A stepper motor's rotor has two toothed steel halves with a ring magnet, 23.5 mm across and 8.2 mm in the bore, between them. You are designing the layer that both halves are built from: sixteen of it plus an end layer make 8.5 mm. That is 16 million a year, and one tool must serve both halves.

Measured from the axis, the stator's bore is 25 H5, with teeth 7.2° apart. The air gap must be 0.05 mm a side.

The shaft's seat is a straight knurl, 6.09 mm over its crests, behind a plain guide of 5.96 mm. A flat 2.6 mm from the axis runs through both seats. The halves go on face to face against that same flat, and must then stand half a tooth, 3.6°, apart. The flat has some play, so tapered pawls on the press reach into the grooves between the teeth and hold that angle within 0.25° while the knurl bites.

The layers must hold together as a stack before pressing. Peak torque is 0.4 N m.

The sheet is stamped from 0.5 mm M400-50A, the sensible route at 16 million a year; seventeen layers make the 8.5 mm.

The stator's 7.2° pitch means 50 teeth. They are divided by grooves 0.95 mm wide and 0.5 mm deep, which leaves teeth about 0.6 mm wide at the rim. The outside is ground to 24.9 mm h5, since punching alone would not hold the 0.05 mm gap.

The bore is 6 mm. It passes over the guide, and most of the sheets end up gripped by the knurl's crests. Its flat lies 2.6 mm from the axis, with a groove's centre 1.8° to one side of it. Turn a stack over and that 1.8° falls on the other side, so two like stacks stand 3.6° apart without a second die.

Five half-sheared dimples, 1 mm across, lock each sheet to the next. At 10.35 mm from the axis they leave 1.1 mm of steel below the grooves.

The model, in CadQuery:

```python
"""Rotor sheet."""

import math
import cadquery as cq

SHEET = 0.5
BORE = 25
GROOVE_WIDTH, GROOVE_DEPTH, GROOVE_CORNER = 0.95, 0.5, 0.3  # between two teeth, on stator and rotor
DIMPLE_HEIGHT = 0.25
DIMPLE_GRIP = 0.02  # peg over pit: the die's opening is wider than its punch
ROTOR_BORE = 6
ROTOR_FLAT = 2.6  # from the axis; it brings a stack within a degree of its place, and the press's pawls set the angle
ROTOR_TEETH = 50
TOOTH_ANGLE = 360 / ROTOR_TEETH
TOOTH_INDEX = TOOTH_ANGLE / 4  # of a groove from the bore's flat: two like stacks, face to face, stand half a tooth apart
AIR_GAP = 0.05  # a side, between the honed bore and the ground teeth
ROTOR_D = BORE - 2 * AIR_GAP
ROTOR_DIMPLES, ROTOR_DIMPLE, ROTOR_DIMPLE_R = 5, 1, 10.35


def polar(radius, angle):
    """The point at that angle from +y, the side of the bore's flat, anticlockwise seen from +z."""
    return -radius * math.sin(math.radians(angle)), radius * math.cos(math.radians(angle))


ROTOR_DIMPLE_PLACES = [polar(ROTOR_DIMPLE_R, k * 360 / ROTOR_DIMPLES) for k in range(ROTOR_DIMPLES)]


def rotor_bore():
    half_flat = math.sqrt((ROTOR_BORE / 2) ** 2 - ROTOR_FLAT**2)
    return (
        cq.Workplane("XY")
        .moveTo(-half_flat, ROTOR_FLAT)
        .threePointArc((0, -ROTOR_BORE / 2), (half_flat, ROTOR_FLAT))
        .close()
        .extrude(SHEET)
    )


def rotor_blank():
    groove = (
        cq.Workplane("XY")
        .box(2 * GROOVE_DEPTH, GROOVE_WIDTH, SHEET, centered=(True, True, False))
        .edges("|Z")
        .fillet(GROOVE_CORNER)
        .val()
    )
    return (
        cq.Workplane("XY")
        .circle(ROTOR_D / 2)
        .extrude(SHEET)
        .polarArray(ROTOR_D / 2, 90 + TOOTH_INDEX, 360, ROTOR_TEETH)
        .eachpoint(lambda loc: groove.moved(loc), combine="cut")
        .cut(rotor_bore())
    )


blank = rotor_blank()
places = ROTOR_DIMPLE_PLACES
d = ROTOR_DIMPLE

pits = cq.Workplane("XY").pushPoints(places).circle(d / 2).extrude(DIMPLE_HEIGHT)
pegs = (
    cq.Workplane("XY", origin=(0, 0, SHEET))
    .pushPoints(places)
    .circle((d + DIMPLE_GRIP) / 2)
    .extrude(DIMPLE_HEIGHT)
)

result = blank.cut(pits).union(pegs)
```
